We need the pressure shell of a DN80 water strainer, 3,000 a year. Take the centre of the inlet gasket face as datum.

- **Pipes:** DN80 PN16 flanges at 0 and 310 mm, each with eight M16 bolts on a 160 mm circle, astride the centre lines.
- **Branch:** its axis leaves the pipe's at 70 mm, leaning 45° toward the outlet. The cover's joint lies 192 mm along it.
- **Screen:** a tube 90 mm across and 174.5 mm long on the branch axis, its inner end 21 mm along. Water enters that end and leaves through the tube's side, at 40 m³/h. A 2 mm ball mustn't slip round the end.
- **Cover:** a flat land 120 mm across, a 104 × 4 mm O-ring, and four M10 bolts on a 94 mm square that reach 15.5 mm past the joint and pull 12.5 kN each.

Water is at 5 to 70 °C and 16 bar, with water hammer; test is at 24 bar. Cost matters.

Water hammer rules out brittle grey iron, and cost rules out stainless, so this is ductile iron, epoxy coated. The room round the screen is wider than its mouth, which calls for a sand casting with a core. The mould parts on the plane of the Y, and the flange backs are drafted 1.1° to suit.

The barrel is 137 mm across with 6 mm walls. That leaves 5,900 mm² round the screen, more than the 80 mm bore, and 2.4 × 62.5 / 6 = 25 MPa of hoop stress at test.

A 90.8 mm seat holds the screen's end with at most 0.8 mm of gap on one side. The mouth is 94 mm, so the seat's cutter passes. The O-ring groove is 3.2 mm deep for a 20% squeeze, and 112 mm across outside, so the ring rests on its outer wall. Ears 16 mm thick take the bolts' full reach.

The model, in CadQuery:

```python
"""Body."""

import cadquery as cq
import math

LENGTH = 310
BORE = 80
WALL = 6
PIPE_R = BORE / 2 + WALL
FLANGE_D, FLANGE_T = 200, 19
NECK_Z = 27  # the pipe begins above the flange's fillet
FLANGE_PCD, FLANGE_HOLES, FLANGE_HOLE_D = 160, 8, 19
RAISED_D, RAISED_H = 132, 3  # gasket faces
FORK_Z = 70  # the branch's axis leaves the pipe's here
OUTLET_Z = 163  # centre of the outlet pipe's round end
ARROW_Z, ARROW_L, ARROW_H = 208, 52, 2
ARROW_W, ARROW_HEAD_W, ARROW_HEAD_L, ARROW_DRAFT = 7, 14, 16, 15
FLANGE_DRAFT = 1.1
BLEND_R, ROOT_R, EDGE_R, RIM_R = 8, 4, 3, 2
ANGLE = 45
BRANCH = cq.Plane(
    origin=(0, 0, FORK_Z),
    xDir=(1, 0, 0),
    normal=(0, -math.sin(math.radians(ANGLE)), math.cos(math.radians(ANGLE))),
)
FACE, PAD_T = 192, 16  # joint face, and the flange under it
PAD_BACK = FACE - PAD_T
BARREL_D, BARREL_MID, BARREL_ARC = 137, 106, 240  # widest, where that is, and the radius of its side
BARREL_END = PAD_BACK + 0.5
MOUTH_D, CHAMBER = 94, (34, 167)  # the room round the screen, from and to
SEAT, SEAT_DEPTH = 21, 8  # shoulder under the screen
COVER_R, EAR_R, NOTCH_R = 65, 16, 8
BOLT_PITCH = 94
BOLT_D = 10
RING_BORE, CORD = 104, 4
GROOVE_D, GROOVE_W, GROOVE_DEPTH = RING_BORE + 2 * CORD, 5.2, 3.2
SCREEN_D = 90
SEAT_D = SCREEN_D + 0.8


def cover_outline(height):
    """A disc with four ears. Its top and bottom run straight from ear to disc, so that the body leaves its mould."""
    ear = cq.Vector(BOLT_PITCH / 2, BOLT_PITCH / 2)
    lean = math.pi / 4 + math.acos((COVER_R - EAR_R) / ear.Length)
    out = cq.Vector(math.cos(lean), math.sin(lean))
    disc, top = out * COVER_R, ear + out * EAR_R  # ends of the straight

    # the notch's arc touches the ear and the disc
    to_disc, to_ear = COVER_R + NOTCH_R, EAR_R + NOTCH_R
    turn = math.pi / 4 - math.acos((to_disc**2 + ear.Length**2 - to_ear**2) / (2 * to_disc * ear.Length))
    notch = cq.Vector(math.cos(turn), math.sin(turn)) * to_disc
    on_ear = ear + (notch - ear) * (EAR_R / to_ear)
    on_disc = notch * (COVER_R / to_disc)

    outline = cq.Workplane("XY", origin=(0, 0, height)).moveTo(disc.x, disc.y)
    for s in (1, -1):
        outline = outline.lineTo(s * top.x, s * top.y)
        for x, y in (
            (on_ear.x, on_ear.y),
            (on_disc.x, on_disc.y),
            (on_disc.x, -on_disc.y),
            (on_ear.x, -on_ear.y),
            (top.x, -top.y),
        ):
            outline = outline.tangentArcPoint((s * x, s * y), relative=False)
        outline = outline.lineTo(s * disc.x, -s * disc.y)
        outline = outline.tangentArcPoint((-s * disc.x, -s * disc.y), relative=False)
    return outline.close()


def round_ended_pipe(r, end, centre):
    """A pipe that runs from the height end to a round end about the height centre."""
    way = 1 if centre > end else -1
    return (
        cq.Workplane("YZ")
        .moveTo(0, end)
        .lineTo(r, end)
        .lineTo(r, centre)
        .tangentArcPoint((0, centre + way * r), relative=False)
        .close()
        .revolve(360, (0, 0, 0), (0, 1, 0))
    )


def barrel_side(start, end, inset=0):
    """Three points on the barrel's side, each a radius and a height."""
    return [
        (BARREL_D / 2 - BARREL_ARC + math.sqrt((BARREL_ARC - inset) ** 2 - (h - BARREL_MID) ** 2), h)
        for h in (start, BARREL_MID, end)
    ]


def on_branch(part):
    """Lean an upright part over onto the branch."""
    return part.rotate((0, 0, 0), (1, 0, 0), ANGLE).translate((0, 0, FORK_Z))


def branch_turning(profile, corners):
    """A profile of radii and heights, rounded at the given corners and revolved about the branch's axis."""
    face = cq.Face.makeFromWires(profile.val())
    rounded = [min(face.Vertices(), key=lambda v: math.hypot(v.Y - r, v.Z - h)) for r, h in corners]
    face = face.fillet2D(EDGE_R, rounded)
    return on_branch(cq.Workplane("YZ").newObject([face]).revolve(360, (0, 0, 0), (0, 1, 0)))


def drafted_slab(low, high, half):
    """A wide slab from the height low to high at x = +-half, which thickens toward the body's parting at x = 0."""
    slope = math.tan(math.radians(FLANGE_DRAFT))
    rise, fall = half * slope, (FLANGE_D - half) * slope
    return (
        cq.Workplane("XZ")
        .polyline([
            (0, low - rise),
            (FLANGE_D, low + fall),
            (FLANGE_D, high - fall),
            (0, high + rise),
            (-FLANGE_D, high - fall),
            (-FLANGE_D, low + fall),
        ])
        .close()
        .extrude(FLANGE_D, both=True)
    )


def pipe_flange():
    """A flange with its raised face on z = 0, and the root of its pipe."""
    return (
        cq.Workplane("XY", origin=(0, 0, RAISED_H))
        .circle(FLANGE_D / 2)
        .extrude(NECK_Z)
        .intersect(drafted_slab(0, FLANGE_T, FLANGE_D / 2))
        .edges("not %LINE")
        .fillet(RIM_R)
        .union(cq.Workplane("XY").circle(PIPE_R).extrude(NECK_Z))
        .edges("%ELLIPSE")
        .edges(cq.selectors.BoxSelector((-PIPE_R, -PIPE_R, 0), (PIPE_R, PIPE_R, NECK_Z)))
        .fillet(ROOT_R)
        .union(cq.Workplane("XY").circle(RAISED_D / 2).extrude(RAISED_H))
    )


def cover_flange():
    """The flange at the branch's mouth, at its height along the branch."""
    return (
        cover_outline(FACE)
        .extrude(-2 * PAD_T)
        .intersect(drafted_slab(PAD_BACK, 2 * FACE, BOLT_PITCH / 2))
        .edges()
        .filter(lambda e: e.Center().z < PAD_BACK + 1 and e.Length() < BOLT_PITCH)
        .fillet(RIM_R)
        .faces(">Z")
        .edges()
        .fillet(RIM_R)
    )


def other_end(part):
    """Turn a part at the inlet's end over to the outlet's."""
    return part.rotate((0, 0, LENGTH / 2), (1, 0, LENGTH / 2), 180)


def body_outside():
    """The body's outer form, solid and without holes."""
    # barrel, flared at its end, and the two pipes blended into it
    start, middle, end = barrel_side(0, BARREL_END)
    barrel = (
        cq.Workplane("YZ")
        .moveTo(0, 0)
        .lineTo(*start)
        .threePointArc(middle, end)
        .lineTo(COVER_R - RIM_R, BARREL_END)
        .lineTo(0, FACE - PAD_T / 2)
        .close()
    )
    outside = (
        branch_turning(barrel, [end])
        .union(round_ended_pipe(PIPE_R, NECK_Z, FORK_Z))
        .union(round_ended_pipe(PIPE_R, LENGTH - NECK_Z, OUTLET_Z))
        .edges("%BSPLINE")
        .fillet(BLEND_R)
    )
    # flanges
    flange = pipe_flange()
    outside = outside.union(flange).union(other_end(flange)).union(on_branch(cover_flange()))
    # flow arrow, its shaft run on into its head
    neck = ARROW_Z + ARROW_L - ARROW_HEAD_L
    shaft_end = neck + ARROW_W / 2
    arrow = (
        cq.Workplane("YZ", origin=(PIPE_R - ARROW_H, 0, 0))
        .polyline([
            (ARROW_W / 2, ARROW_Z),
            (ARROW_W / 2, shaft_end),
            (-ARROW_W / 2, shaft_end),
            (-ARROW_W / 2, ARROW_Z),
        ])
        .close()
        .extrude(2 * ARROW_H, taper=ARROW_DRAFT)
        .polyline([(ARROW_HEAD_W / 2, neck), (0, ARROW_Z + ARROW_L), (-ARROW_HEAD_W / 2, neck)])
        .close()
        .extrude(2 * ARROW_H, taper=ARROW_DRAFT)
    )
    return outside.union(arrow)


def waterway(beyond=0):
    """The cored passage, run on beyond each of its three openings."""
    # throat, funnel, chamber round the screen and mouth
    start, middle, end = barrel_side(*CHAMBER, WALL)
    throat, mouth = (BORE / 2, SEAT + 2), (MOUTH_D / 2, PAD_BACK)
    chamber = (
        cq.Workplane("YZ")
        .moveTo(0, 0)
        .lineTo(BORE / 2, 0)
        .lineTo(*throat)
        .lineTo(*start)
        .threePointArc(middle, end)
        .lineTo(*mouth)
        .lineTo(MOUTH_D / 2, FACE + beyond)
        .lineTo(0, FACE + beyond)
        .close()
    )
    return (
        branch_turning(chamber, [throat, start, end, mouth])
        .union(round_ended_pipe(BORE / 2, LENGTH + beyond, OUTLET_Z))
        .edges("%BSPLINE")
        .fillet(EDGE_R)
        .union(round_ended_pipe(BORE / 2, -beyond, FORK_Z))
    )


body = body_outside().cut(waterway())

# bolt holes, straddling the plane of the Y
flange_holes = (
    cq.Workplane("XY")
    .polarArray(FLANGE_PCD / 2, 180 / FLANGE_HOLES, 360, FLANGE_HOLES)
    .circle(FLANGE_HOLE_D / 2)
    .extrude(NECK_Z)
)
body = body.cut(flange_holes).cut(other_end(flange_holes))

# seat for the screen
body = body.cut(cq.Workplane(BRANCH).workplane(offset=SEAT).circle(SEAT_D / 2).extrude(SEAT_DEPTH))

# O-ring groove and tapped holes
groove = (
    cq.Workplane(BRANCH)
    .workplane(offset=FACE)
    .circle(GROOVE_D / 2)
    .circle(GROOVE_D / 2 - GROOVE_W)
    .extrude(-GROOVE_DEPTH)
)
tapped_holes = (
    cq.Workplane(BRANCH)
    .workplane(offset=FACE)
    .rarray(BOLT_PITCH, BOLT_PITCH, 2, 2)
    .circle(BOLT_D / 2)
    .extrude(-(PAD_T + ROOT_R))
)
body = body.cut(groove).cut(tapped_holes)

result = body
```
